Design the gear that turns a robot's head. It sits on a vertical hollow post of 25 mm and is driven by a servo's acetal pinion with 40 teeth of module 1, 60 mm away.

Heights are measured down from the lower face of the neck bearing's inner ring (28.8 mm outside). The pinion's teeth lie at 13 to 23.5 mm. A circlip on the post sits at 34.4 mm. The post carries a key 6 mm wide that stands 14 mm from the axis, from 12.4 to 32.4 mm. A bore of 37 mm surrounds the post under the bearing, and the beam's underside is at 10.9 mm. A fixed 5 mm pin, 30 mm from the axis, reaches down to 16.5 mm. With the head straight ahead it stands 90 degrees clockwise from the key, seen from above.

The head works 60 degrees each way and must stop at 65, because the servo's encoder reads a single turn. Peak torque is 7 N m. 60 a year.

Centres of 60 mm and a pinion of 40 teeth leave 80 teeth of module 1, a 2:1 stage. The peak puts 7 / 0.04 = 175 N on a tooth. Over a 9 mm face that is about 45 MPa, easy for 6061, and at a head's slow pace aluminium will do against acetal. The blank is turned and bored, then hobbed on its bore so that the teeth run true.

The part fills the 34.4 mm between bearing and circlip, so nothing else locates it. Its upper boss is 34 mm across inside the 37 mm bore and steps down to 28.4 mm, so it touches only the inner ring.

The stop is a milled groove in the gear's top face, 7 mm wide and 4 mm deep, on the pin's 30 mm radius. Its ends meet the pin at 65 degrees each way. A radial M4 thread in the 40 mm hub takes a set screw that bears on the key and removes its play, which would show as a shaking head.

The part in CadQuery (millimetres):

```python
"""Pan gear. Keyed to the neck post, between the lower bearing's inner ring and a circlip.

z runs up from the ground under the robot; the inner ring's lower face, from which the brief measures down, is at z = 1355.37.
"""

import math
import cadquery as cq

PLATE = 4.76
THICK = 6.35
CHASSIS_Z = 20
FLOOR = CHASSIS_Z + PLATE
POST_LENGTH = 213
DECK_Z = FLOOR + POST_LENGTH
DECK_TOP = DECK_Z + PLATE
UPRIGHT_LENGTH = 1102
BEAM_Z = DECK_TOP + UPRIGHT_LENGTH
BEAM_TOP = BEAM_Z + THICK
BEARINGS = {"6804": (20, 32, 7), "6805": (25, 37, 7)}  # 2RS, clearance C3, as both rings are pressed
HOUSING_SEAT = {"6804": 6.5, "6805": 11.5}
SHAFT_KEY = (6, 20, 131)
DOWEL = (5, 12)
MODULE = 1
PAN_TEETH = (80, 40)
GEAR_Z = (1333, 1342)
GEAR_SCREW_Z = 1327
BACKLASH, GEAR_HUB, GEAR_FOOT = 0.1, 40, 1321
GEAR_KEY = (*SHAFT_KEY[:2], 1333)
GEAR_KEYWAY = 14.3
PAN_STOP_R, PAN_STOP, PAN_GROOVE = 30, 65, (7, 4)  # the stop pin's radius, and degrees each way; its groove, wide and deep


def swung(r, angle):
    """(x, y) at radius r, so many degrees from -y toward -x."""
    return -r * math.sin(math.radians(angle)), -r * math.cos(math.radians(angle))


def gear_teeth(teeth, z0, z1):
    """Involute, 20 degrees; each wheel gives half of the backlash."""
    pitch = MODULE * teeth / 2
    base, tip, root = pitch * math.cos(math.radians(20)), pitch + MODULE, pitch - 1.25 * MODULE
    involute = lambda r: math.sqrt(max(r / base, 1) ** 2 - 1) - math.acos(min(base / r, 1))
    half = lambda r: (math.pi * MODULE - BACKLASH) / (4 * pitch) + involute(pitch) - involute(r)
    at = lambda r, a: (r * math.cos(a), r * math.sin(a))
    wheel = cq.Workplane("XY", origin=(0, 0, z0)).moveTo(*at(root, -half(root)))
    for k in range(teeth):
        a = 2 * math.pi * k / teeth
        if k:
            wheel = wheel.lineTo(*at(root, a - half(root)))
        wheel = (
            wheel.threePointArc(at(pitch, a - half(pitch)), at(tip, a - half(tip)))
            .lineTo(*at(tip, a + half(tip)))
            .threePointArc(at(pitch, a + half(pitch)), at(root, a + half(root)))
        )
    return wheel.close().extrude(z1 - z0)


NECK_BEARING_Z = BEAM_TOP + HOUSING_SEAT["6805"] - BEARINGS["6805"][2]


def pan_groove():
    """The beam's pin runs in it, so that the pinion with the only encoder never makes a whole turn."""
    end = PAN_STOP - math.degrees((PAN_GROOVE[0] - DOWEL[0]) / 2 / PAN_STOP_R)
    inner, outer = PAN_STOP_R - PAN_GROOVE[0] / 2, PAN_STOP_R + PAN_GROOVE[0] / 2
    return (
        cq.Workplane("XY", origin=(0, 0, GEAR_Z[1]))
        .moveTo(*swung(outer, -end))
        .threePointArc(swung(outer, 0), swung(outer, end))
        .tangentArcPoint(swung(inner, end), relative=False)
        .threePointArc(swung(inner, 0), swung(inner, -end))
        .tangentArcPoint(swung(outer, -end), relative=False)
        .close()
        .extrude(-PAN_GROOVE[1])
    )


r, top = BEARINGS["6805"][0] / 2 + 0.02, NECK_BEARING_Z

collar = (
    cq.Workplane("XZ")
    .polyline([(0, GEAR_Z[1]), (17, GEAR_Z[1]), (17, top - 1.5), (14.2, top - 1.5), (14.2, top), (0, top)])
    .close()
    .revolve(360, (0, 0), (0, 1))
)
hub = cq.Workplane("XY", origin=(0, 0, GEAR_FOOT)).circle(GEAR_HUB / 2).extrude(GEAR_Z[0] - GEAR_FOOT)
bore = (
    cq.Workplane("XZ")
    .polyline([(0, GEAR_FOOT), (r, GEAR_FOOT), (r, top - 0.4), (r + 0.4, top), (0, top)])
    .close()
    .revolve(360, (0, 0), (0, 1))
)
keyway = cq.Workplane("XY", origin=(0, 0, GEAR_FOOT)).box(
    GEAR_KEYWAY, GEAR_KEY[0], top - GEAR_FOOT, centered=(False, True, False)
)
# a set screw on the key takes up its play
screw = cq.Workplane("YZ").center(0, GEAR_SCREW_Z).circle(4 / 2).extrude(GEAR_HUB)

result = (
    gear_teeth(PAN_TEETH[0], *GEAR_Z)
    .union(collar)
    .union(hub)
    .cut(bore)
    .cut(keyway)
    .cut(screw)
    .cut(pan_groove())
)
```
